Design the link between knuckle and middle joint of a prosthetic finger, 400 a year. Datum: knuckle axis, x to the fingertip, z to the back.

- Knuckle tongue: 12 mm wide, 8 mm radius, turning 90 degrees. Middle tongue: 10.8 mm, 8 mm radius, at x = 38, turning 80 degrees. On the palm side each has a stop window outside a drum of 5.8 mm radius, 20 to 135 and 20 to 130 degrees from the link's line. At the knuckle the drum runs into the stop at 135 degrees with a 2 mm radius. The outer link, which bears the middle tongue, has shoulders 17 mm across, outside 8.3 mm radius, that reach 48 degrees to the palm from its own line.
- Both turn on 3 mm pins that the link must hold fast. Each pin has a short straight knurl at the end that goes in last. The middle pin has a 7 mm head, 1.2 mm high.
- A spring leg comes out of each tongue near its +y face, at y = 5.7 at the knuckle and 4.9 at the middle joint, and pushes the finger straight. The legs are of 0.75 and 0.65 mm wire, 10.5 mm long, tangent to a coil of 4.6 mm radius, and lie 62 and 67 degrees to the palm from the link's line.
- A 0.8 mm tendon passes from tongue to tongue at y = -2.6, on the palm side, touching nothing.
- A rubber pad wraps the palm and flanks at x = 16 to 24, up to z = 1; inside it is 14.8 mm wide, with its floor at z = -8.8 and 2.2 mm bevels in the corners.

Neighbouring fingers stand 25 mm away. A knock gives 48 N sideways, 68 mm from the knuckle. Keep it light; it gets rinsed.

I give the link a fork at each end, so the pins are held on both sides. At 17.6 mm wide it leaves over 7 mm to the next finger. With 0.3 mm beside each tongue, the cheeks are 2.5 mm at the knuckle and 3.1 mm at the middle joint. The sideways knock, 48 × 68 = 3260 N mm, pulls one knuckle cheek and pushes the other with about 216 N, some 9 MPa beside the pin.

It is sintered in PA12, because forks, stop lugs and hollow then come in one piece. A 7 mm bore between the slots saves weight and lets powder and water out. Pin bores are reamed to 2.95 mm for a press fit, and the pin head sits in a recess 0.8 mm deep.

Lugs of 25 and 30 degrees in the tongues' windows give the 90 and 80 degrees of travel. The tendon has a slot 2.4 mm wide, open to the palm except for one 5 mm bridge. The waist leaves the pad 0.1 mm of play at each end and above its sides; across the width and at the floor it fits size to size, which the rubber takes up. The flanks are bevelled.

The part in CadQuery (millimetres):

```python
"""Short inner finger link."""

import math
import cadquery as cq

KNUCKLE_BENT, MIDDLE_BENT = 45, 40
KNUCKLE_TRAVEL, MIDDLE_TRAVEL = 90, 80
INNER_SHORT = 38
JOINT_R, LINK_W, TONGUE_W = 8, 17.6, 10.8
KNUCKLE_W = 12  # the knuckle tongue is the wider one
GAP = 0.3  # between printed faces that move
LINK_FACET, LINK_FACET_H, LINK_EDGE_R = 2.2, 3.6, 1.2
BELLY_BACK, BELLY_DEPTH = 11, 10  # from the middle joint
KNUCKLE_LIP, MIDDLE_LIP = 8.3, 5  # from the pin to the end of the slot in the back of the link
BEVEL_BACK, BEVEL_ANGLE = 9, 6  # the back of the inner link falls toward the middle joint
DRUM_R, LUG_START = 5.8, 20  # the fork's stop lug runs in a sector of the tongue
STOP_BLEND_R = 2  # the knuckle tongue's drum blends into its stop, and the lug is rounded to suit
PRESS_BORE = 2.95
LEAD_IN = 0.3
PIN_HEAD_SINK = 0.8
RECESS_D = 7.4
EAR_BACK, EAR_W, EAR_TOP, EAR_T = 18, 8, 1, 1.4  # the ears of the link pad
LINK_PAD_SEAT, PAD_PROUD = 8.8, 0.8
CORE_D = 7
CORE_Z = 1.5
KNUCKLE_WIRE, MIDDLE_WIRE = 0.75, 0.65  # of the springs
COIL_R = 4.6
MOVING_LEG = 10.5
LEG_ANGLE = 107
LEG_WINDOW_Y = 4
CORD_WAY = 2.4
CORD_Y = -2.6
CORD_ROOF, CORD_FLOOR, CORD_BRIDGE_L = -3, -8.2, 5  # the slot in the inner link


def bent(radius, angle):
    """A point of a side view, at an angle from the link's axis toward the palm."""
    return radius * math.cos(math.radians(angle)), -radius * math.sin(math.radians(angle))


def side_view(y):
    """The workplane of a side view at y; it is extruded toward -Y."""
    return cq.Workplane("XZ", origin=(0, y, 0))


def sector(inner, outer, start, end, side):
    """Part of a ring between two angles toward the palm, from -side to side."""
    mid = (start + end) / 2
    return (
        side_view(side)
        .moveTo(*bent(inner, start))
        .threePointArc(bent(inner, mid), bent(inner, end))
        .lineTo(*bent(outer, end))
        .threePointArc(bent(outer, mid), bent(outer, start))
        .close()
        .extrude(2 * side)
    )


def cross_bore(diameter, start, end):
    """A hole along Y with a lead-in at both mouths."""
    r = diameter / 2
    return (
        cq.Workplane("XY")
        .polyline([
            (0, start - 0.5),
            (r + LEAD_IN + 0.5, start - 0.5),
            (r, start + LEAD_IN),
            (r, end - LEAD_IN),
            (r + LEAD_IN + 0.5, end + 0.5),
            (0, end + 0.5),
        ])
        .close()
        .revolve(360, (0, 0, 0), (0, 1, 0))
    )


def leg_way(wire, angle, start, depth):
    """The room of a spring's moving leg; the leg presses on its upper edge."""
    reach = MOVING_LEG + 2
    return (
        side_view(start)
        .moveTo(reach / 2, COIL_R + wire / 2 - 2)
        .rect(reach, 4)
        .extrude(depth)
        .rotate((0, 0, 0), (0, 1, 0), angle)
    )


def stop_lug(inner, outer, end, corner_r, side):
    """A stop lug; the inner corner at its bent end may be rounded."""
    lug = sector(inner, outer, LUG_START, end, side)
    if corner_r:
        x, z = bent(inner, end)
        lug = lug.edges("|Y").edges(cq.selectors.NearestToPointSelector((x, 0, z))).fillet(corner_r)
    return lug


def fork_rooms(width, travel, flexed, lip, wire, blend_r=0):
    """What is cut from a fork whose link lies toward +X: the slot round its stop lug, and the groove for the spring's leg."""
    side, shift = width / 2 + GAP, (width - TONGUE_W) / 2
    opening = (
        side_view(side)
        .polyline([(lip, 0), (lip, 12), (-12, 12), (-12, -14), bent(20, 90 - travel / 2), (0, 0)])
        .close()
        .extrude(2 * side)
    )
    return (
        side_view(side)
        .circle(JOINT_R + GAP)
        .extrude(2 * side)
        .union(opening)
        .cut(stop_lug(DRUM_R + GAP, JOINT_R + 1, 90 - travel / 2, blend_r, side))
        .union(leg_way(wire, LEG_ANGLE - flexed, side, side - LEG_WINDOW_Y - shift))
    )


def link_pad_core():
    """The waist of the inner link that the pad clips round, from the middle joint."""
    half = LINK_W / 2 - EAR_T
    return (
        cq.Workplane("XY", origin=(-EAR_BACK, 0, -LINK_PAD_SEAT))
        .box(2 * EAR_W, 2 * half, 2 * JOINT_R, centered=(True, True, False))
        .edges("|X and <Z")
        .chamfer(2.2)
    )


def link_pad_body(margin):
    height = EAR_TOP + BELLY_DEPTH + PAD_PROUD / 2 + 12 * margin
    return (
        cq.Workplane("XY", origin=(-EAR_BACK, 0, EAR_TOP + margin - height))
        .box(EAR_W + 2 * margin, LINK_W + 0.2 + 20 * margin, height, centered=(True, True, False))
        .edges("|Y and >Z")
        .fillet(EAR_W / 2 - 0.5 + margin)
        .edges("|X and <Z")
        .chamfer(LINK_FACET)
        .cut(link_pad_core())
    )


length = INNER_SHORT

middle, side, slot, knuckle_slot = (length, 0, 0), LINK_W / 2, TONGUE_W / 2 + GAP, KNUCKLE_W / 2 + GAP
belly = (length - BELLY_BACK, -BELLY_DEPTH)
link = (
    side_view(side)
    .moveTo(0, -JOINT_R)
    .spline([belly, (length, -JOINT_R)], tangents=[(1, 0), (1, 0)], includeCurrent=True)
    .threePointArc((length + JOINT_R, 0), (length, JOINT_R))
    .lineTo(0, JOINT_R)
    .threePointArc((-JOINT_R, 0), (0, -JOINT_R))
    .close()
    .extrude(2 * side)
    .faces("<Y or >Y")
    .edges()
    .chamfer(LINK_FACET, LINK_FACET_H)
)
link = link.edges().filter(lambda e: abs(e.startPoint().y - e.endPoint().y) < 0.01).fillet(LINK_EDGE_R)

link = link.cut(fork_rooms(KNUCKLE_W, KNUCKLE_TRAVEL, KNUCKLE_BENT, KNUCKLE_LIP, KNUCKLE_WIRE, STOP_BLEND_R))
link = link.cut(
    fork_rooms(TONGUE_W, MIDDLE_TRAVEL, MIDDLE_BENT, MIDDLE_LIP, MIDDLE_WIRE).mirror("YZ").translate(middle)
)

bevel = (
    cq.Workplane("XY")
    .box(60, 20, 10, centered=(True, True, False))
    .rotate((0, 0, 0), (0, 1, 0), BEVEL_ANGLE)
    .translate((length - BEVEL_BACK, 0, JOINT_R))
)
link = link.cut(bevel)

# clears the outer link's shoulders at full bend
link = link.cut(sector(JOINT_R + 0.05, 16, 80, 90 + MIDDLE_TRAVEL / 2, side).translate(middle))
link = link.cut(link_pad_body(0.1).translate(middle))

# the tendon spans the link freely, in a slot that is open to the palm but for one bridge
cord_view = CORD_Y + CORD_WAY / 2
cord_ends = side_view(cord_view).pushPoints([(0, 0), (length, 0)]).circle(JOINT_R + 2 * GAP).extrude(CORD_WAY)
cord_bridge = (
    side_view(cord_view)
    .moveTo(length - BELLY_BACK, CORD_FLOOR - BELLY_DEPTH / 2)
    .rect(CORD_BRIDGE_L, BELLY_DEPTH)
    .extrude(CORD_WAY)
)
cord_slot = (
    side_view(cord_view)
    .moveTo(length / 2, CORD_ROOF - BELLY_DEPTH / 2)
    .rect(length, BELLY_DEPTH)
    .extrude(CORD_WAY)
    .union(cord_ends)
    .cut(cord_bridge)
)
link = link.cut(cord_slot)

# the hollow is open to both slots, so it drains
link = link.cut(cq.Workplane("YZ").moveTo(0, CORE_Z).circle(CORE_D / 2).extrude(length))

link = link.cut(cross_bore(PRESS_BORE, -side, -knuckle_slot)).cut(cross_bore(PRESS_BORE, knuckle_slot, side))
link = link.cut(side_view(PIN_HEAD_SINK - side).moveTo(length, 0).circle(RECESS_D / 2).extrude(2))
link = link.cut(cross_bore(PRESS_BORE, PIN_HEAD_SINK - side, -slot).translate(middle))
link = link.cut(cross_bore(PRESS_BORE, slot, side).translate(middle))

result = link
```
